Bread in a toaster is kept off a live, 750 °C heater ribbon by a swinging guard, and this part forms the guard's bars. It is joined to two horizontal 2 mm steel rods 112 mm apart, the lower being the pivot; measured from that rod and from mid-length, slices up to 230 mm long and as narrow as 115 mm stand between heights 27 and 137 mm, the end walls are at ±134 mm, the floor is 8 mm below and the top plate 144 mm above. Lifting fingers 8 mm wide pass between the bars at ±9.45 mm and every 18.9 mm beyond, and 600,000 pieces are needed a year.

Every bar shades the bread, so I want few and thin ones. One 1.2 mm stainless 304 wire runs up and down to make eight bars, 37.8 mm apart. A 230 mm slice faces six of them, which cover 6 x 1.2 / 230 = 3% of its length. A 115 mm slice in either half of the slot still rests on three.

The pitch is twice that of the lifting fingers, so each bar stands midway between two finger positions, 4.8 mm clear of both. The outer bars are at ±132.3 mm, about 1 mm from the end walls.

The bars run from 5 mm below the pivot to 136.5 mm above it, almost the full height of a tall slice.

A CNC bender forms the zigzag with one 3 mm radius throughout. As a single wire it needs no loose bars held in a jig; each bar is resistance welded where it crosses the two rods. Stainless wire needs no coating that could flake onto food.

CAD program (OpenSCAD, mm):

```openscad
// Grid wire. The pivot rod's axis is at z = 33 (GRID_Z[0]), and mid-length is at y = 0.

$fn = 96;

END_T = 0.5;
LEDGE_Z = 174;
GRID_Z = [33, 145];
GRID_WIRE_D = 1.2;
GRID_PITCH = 37.8;
GRID_WIRES = 8;
CEILING = LEDGE_Z - END_T;

d = GRID_WIRE_D;
r = 3;
bottom = GRID_Z[0] - 5;
top = CEILING - 4;
sides = $fn / 3;  // facets around the wire
steps = $fn / 6;  // facets along each bend

function bar_y(i) = (i - (GRID_WIRES - 1) / 2) * GRID_PITCH;

// One wire runs up and down to form a grid's bars.
// Each point is [y, z, heading], with the heading in degrees from +y towards +z.
function grid_path() = [
    [bar_y(0), bottom, 90],
    // the bends are square, so each arc starts and ends r from its corner
    for (i = [0 : GRID_WIRES - 2], side = [0, 1], k = [0 : steps])
        let (
            s = i % 2 == 0 ? 1 : -1,
            a = s * 90 * (1 - side - k / steps),
            y = side == 0 ? bar_y(i) + r : bar_y(i + 1) - r,
            z = s > 0 ? top - r : bottom + r
        )
        [y - s * r * sin(a), z + s * r * cos(a), a],
    [bar_y(GRID_WIRES - 1), GRID_WIRES % 2 == 0 ? bottom : top,
        GRID_WIRES % 2 == 0 ? -90 : 90]
];

// sweeps a round section along a path in the YZ plane
module wire(path, d) {
    last = len(path) - 1;

    points = [
        for (p = path, j = [0 : sides - 1])
            let (t = 360 * j / sides, u = d / 2 * sin(t))
            [d / 2 * cos(t), p[0] - u * sin(p[2]), p[1] + u * cos(p[2])]
    ];

    faces = [
        [for (j = [sides - 1 : -1 : 0]) j],
        for (k = [0 : last - 1], j = [0 : sides - 1])
            let (n = (j + 1) % sides)
            [k * sides + j, k * sides + n, (k + 1) * sides + n, (k + 1) * sides + j],
        [for (j = [0 : sides - 1]) last * sides + j]
    ];

    polyhedron(points = points, faces = faces, convexity = 10);
}

wire(grid_path(), d);
```
